We need the outer body of a panel-mounted braking resistor, 20,000 a year, within 470 × 60 × 120 mm. Measured from the mounting face and mid-length, it houses two live coils, 35 mm across and 300 mm long, with axes 25 and 76 mm up; they need 5 mm to earthed metal all round. A 44.4 × 95.4 × 1.21 mm plate closes each end, centred 50.5 mm up with its outer face 185 mm from mid-length, and must be held without screws against 80 N outward. Four M6 screws, driven from the front, fix and earth the body on a flat panel drilled to suit. It sheds 211 W in routine use below 200 °C, and may rarely heat 400 K above the panel.

The section is constant and must spread heat, so I extrude it in 6063 and anodise it to radiate. The coils and their 5 mm set a room of 45 × 96 mm. With 2.5 mm walls, and eleven grooves 6 mm deep over a 2.5 mm roof, the outside is 50 × 107 mm.

Both ends are sawn on a slope, from 420 mm at the base to 370 mm at the top. That leaves the floor as feet that a driver reaches from the front. Their open slots, 6.5 mm wide and 17 mm deep, take the screws on 397 × 30 mm and leave 5 mm for growth; 400 K needs 3.7 mm.

Lips staked from the side walls hold each plate, two behind and two in front, each 50 mm long and 1.2 mm high. They overlap a centred plate by 0.9 mm. The 80 N puts 80/(2 × 50 × 1.2) = 0.7 MPa of shear on the front pair.

The part in CadQuery (millimetres):

```python
"""Shell."""

import cadquery as cq

LENGTH, WIDTH, HEIGHT, SETBACK = 420, 50, 107, 25
WALL, EDGE_R = 2.5, 0.5
GROOVES, GROOVE_PITCH, GROOVE_W, GROOVE_DEPTH = 11, 3.7, 2, 6
SLOT_W, SLOT_DEPTH, SLOT_SPACING = 6.5, 17, 30  # for M6 screws, which earth the shell through bare lands
STAKE_OUT, STAKE_LONG, STAKE_W = 1.2, 1.2, 50  # a lip staked up from each side wall in front of each plate
ROOM_W, ROOM_H = WIDTH - 2 * WALL, HEIGHT - GROOVE_DEPTH - 2 * WALL
ROOM_Z = WALL + ROOM_H / 2
PLATE_X = 185
PLATE_T = 1.21
SEAL_X = PLATE_X - PLATE_T


def wedges(x, long, deep):
    """One on each side wall at each end: lips that stand into the room, or the notches that their metal comes from."""
    y = ROOM_W / 2
    return (
        cq.Workplane("XY", origin=(0, 0, ROOM_Z))
        .polyline([(x, y), (x + long, y), (x, y + deep)])
        .close()
        .extrude(STAKE_W / 2, both=True)
        .mirror("XZ", union=True)
        .mirror("YZ", union=True)
    )


def seats():
    return wedges(SEAL_X, -STAKE_LONG, -STAKE_OUT)


staked = True

foot, top = LENGTH / 2, LENGTH / 2 - SETBACK

room = cq.Workplane("XY", origin=(0, 0, ROOM_Z)).box(LENGTH, ROOM_W, ROOM_H)
grooves = (
    cq.Workplane("YZ", origin=(0, 0, HEIGHT - GROOVE_DEPTH / 2))
    .rarray(GROOVE_PITCH, 1, GROOVES, 1)
    .rect(GROOVE_W, GROOVE_DEPTH)
    .extrude(foot, both=True)
)
outline = (
    cq.Workplane("XZ")
    .polyline([(-foot, 0), (foot, 0), (top, HEIGHT), (-top, HEIGHT)])
    .close()
    .extrude(WIDTH, both=True)
)
slots = (
    cq.Workplane("XY")
    .rarray(LENGTH, SLOT_SPACING, 2, 2)
    .slot2D(2 * SLOT_DEPTH, SLOT_W)
    .extrude(WALL)
)

shell = (
    cq.Workplane("XY")
    .box(LENGTH, WIDTH, HEIGHT, centered=(True, True, False))
    .cut(room)
    .cut(grooves)
    .edges("|X")
    .fillet(EDGE_R)
    .intersect(outline)
    .cut(slots)
)
if staked:  # the punch sinks a notch, and its metal rises as a lip; each plate is held between seats and stakes
    shell = shell.union(seats()).union(wedges(PLATE_X, STAKE_LONG, -STAKE_OUT))
    for x in (SEAL_X, PLATE_X + STAKE_LONG):
        shell = shell.cut(wedges(x, STAKE_LONG, STAKE_OUT))

result = shell
```
